We need the strut that joins the shin frame of an above-knee prosthesis to its ankle. Both ends are held in slit clamps of 30 mm bore, the workshops' standard size. Measured from the floor of the lower clamp, that clamp grips up to 50 mm. The upper clamp starts at 202 mm and its floor is at 237 mm. The strut should rest on both floors.

A wearer of 125 kg puts 1,226 N on it, and standing on the ball of the foot adds a bending moment of 147 N m. Workshops shorten the strut for smaller wearers with the tools they have. Every gram this low on the leg is felt in walking, and the strut gets wet. 400 a year.

The clamps fix the outside at 30 mm and their floors fix the length at 237 mm. What remains to choose is the wall and the metal.

A 2 mm wall has a section modulus of 1,155 mm³, so 147 N m bends it to 127 MPa, and the wearer's weight adds 7 MPa. Aluminium 7075-T6 yields only near 500 MPa; its life in fatigue is to be tested. The tube weighs about 117 g. The same tube in steel would weigh nearly three times as much.

Bare 7075 doesn't stand the wet: water and sweat pit it, and fatigue cracks start at the pits. So after sawing the tube is anodised inside and out, about 10 µm thick, and sealed. That adds only some 0.01 mm to the diameter, which the slit clamps take up. A workshop that shortens the tube must varnish the cut end. The fatigue test has to be run on anodised tubes, because the coat itself costs some life.

It is drawn tube, sawn square at both ends, with no holes, threads or steps. That keeps the full section everywhere and lets a workshop shorten it with a saw. The clamps can also grip it at any angle, so the foot's toe-out is free to set.

The model, in FreeCAD:

```python
"""Pylon: aluminium 7075-T6 tube, anodised about 10 µm thick inside and out after sawing, and sealed."""

import FreeCAD as App
import Part
from FreeCAD import Vector

KNEE_HEIGHT = 500
SHIN = [(-174, 21.5, -21, 30, (2.7, 3), 5), (-135, 23, -20.5, 36.5, (2.9, 3.8), 5), (-100, 25.5, -20, 42.5, (3.1, 5), 6), (-62, 28, -19.5, 47.5, (3.3, 6), 6),
        (-36, 29.5, -19.5, 50, (3.3, 7), 6), (-12, 28.5, -19.5, 48.5, (3.3, 7), 6), (3, 24.5, -19.5, 45, (3.8, 7), 6), (15, 19.5, -19.5, 41, (5, 7), 6), (36, 15, -19.5, 33.8, (7, 7), 6)]
SHIN_FOOT = SHIN[0][0]
PYLON_D = 30
PYLON_WALL = 2
PYLON_IN = 35
ANKLE_Z = 100
TUBE_SEAT = 24
PYLON_L = KNEE_HEIGHT + SHIN_FOOT + PYLON_IN - ANKLE_Z - TUBE_SEAT

pylon = Part.makeCylinder(PYLON_D / 2, PYLON_L)
pylon = pylon.cut(Part.makeCylinder(PYLON_D / 2 - PYLON_WALL, PYLON_L))

result = pylon
Part.show(result)
```
